A tuning stand holds a camera stabiliser on two arms that reach forward from a flat head block. Design the socket that joins one arm to the block.

The datum is the back end of the arm's axis. The block's level underside lies 2 mm above it. Two blind M4 threads, 11.5 mm deep, open downward in the block, 7 and 18 mm ahead of the datum. The block's front edge is 32.5 mm ahead.

The arm is a tube 25 mm across that slopes 7 degrees down toward the front. It begins 35 mm along its axis and is never taken off. At worst it carries 40 N downward, 280 mm ahead of the datum. Use is indoors and dry. We need 6,000 a year.

The socket must turn a level seat into a 7 degree slope and hold 40 × 280 = 11.2 N m.

I turn it from 6061-T6 bar, 30 mm across and 60 mm long. The front 25 mm is bored 25.1 for the tube, with 0.1 mm for glue, and leaves a 2.45 mm wall. Just ahead of the solid part that ring sees about 7 MPa. The section through the front screw, cut by its counterbore, sees about twice that.

The slope is milled into the socket, so the block's face and threads stay square. A step is cut at 7 degrees to the axis, 2 mm above the datum, and ends 33 mm ahead, just past the block's edge.

Two M4 screws go up from below. Their heads sit in 8 mm counterbores, with 10 mm of metal between head and block. The socket pries about its back edge, so the front screw takes about 540 N, which is little for an M4. The coat is anodising.

CAD program (build123d, mm):

```python
"""Rest socket, drawn along its arm: z runs forward from the datum and x up. The step, level in use, and the screws, upright in use, are tilted 7 degrees here."""

import math
from build123d import *

BOND = 0.1  # glue line, on the diameter
CLEAR = {2: 2.4, 2.5: 2.9, 3: 3.4, 4: 4.5, 5: 5.5}
TUBE_D = 25
SOCKET_D = 30
SOCKET_SCREWS = (7, 18)
REST_SLOPE = 7
REST_SOCKET_L, REST_SOCKET_SOLID, REST_STEP, REST_SEAT = 60, 35, (2, 33), -8
STAND = (Align.CENTER, Align.CENTER, Align.MIN)
X = Vector(1, 0, 0)


def section(*corners):
    """A turned piece's half section from (diameter, z) corners; a third figure chamfers that corner."""
    points = []
    for k, (d, z, *edge) in enumerate(corners):
        for other in (corners[k - 1], corners[(k + 1) % len(corners)]) if edge else ():
            way = Vector((other[0] - d) / 2, other[1] - z).normalized() * edge[0]
            points.append((round(d + 2 * way.X, 3), round(z + way.Y, 3)))
        points += [] if edge else [(d, z)]
    return points


def turned(points):
    with BuildSketch(Plane.XZ) as half:
        Polygon(*[(d / 2, z) for d, z in points], align=None)
    revolve(half.sketch, axis=Axis.Z)


def boss(points, way, d, height, taper=0, mode=Mode.ADD):
    with Locations(*[Plane(Vector(p), z_dir=way) for p in points]):
        if taper:
            Cone(d / 2, d / 2 - height * math.tan(math.radians(taper)), height, align=STAND, mode=mode)
        else:
            Cylinder(d / 2, height, align=STAND, mode=mode)


def drilled(points, way, d, depth, taper=0):
    """Holes from points on a face, along way."""
    boss(points, way, d, depth, taper, Mode.SUBTRACT)


def socket_section(length, solid):
    return section((0, 0), (SOCKET_D, 0, 1.5), (SOCKET_D, length, 0.6), (TUBE_D + BOND, length, 0.5), (TUBE_D + BOND, solid), (0, solid))


REST_SOCKET = socket_section(REST_SOCKET_L, REST_SOCKET_SOLID)

level = Rot(0, REST_SLOPE, 0)
seats, up = [(level * Pos(REST_SEAT, 0, s)).position for s in SOCKET_SCREWS], (level * Pos(X)).position
with BuildPart() as piece:
    turned(REST_SOCKET)
    with Locations(level * Pos(REST_STEP[0], 0, REST_STEP[1])):
        Box(SOCKET_D, 2 * SOCKET_D, REST_SOCKET_L, align=(Align.MIN, Align.CENTER, Align.MAX), mode=Mode.SUBTRACT)
    drilled(seats, up, CLEAR[4], SOCKET_D)
    drilled(seats, -up, 8, SOCKET_D)

result = piece.part
```
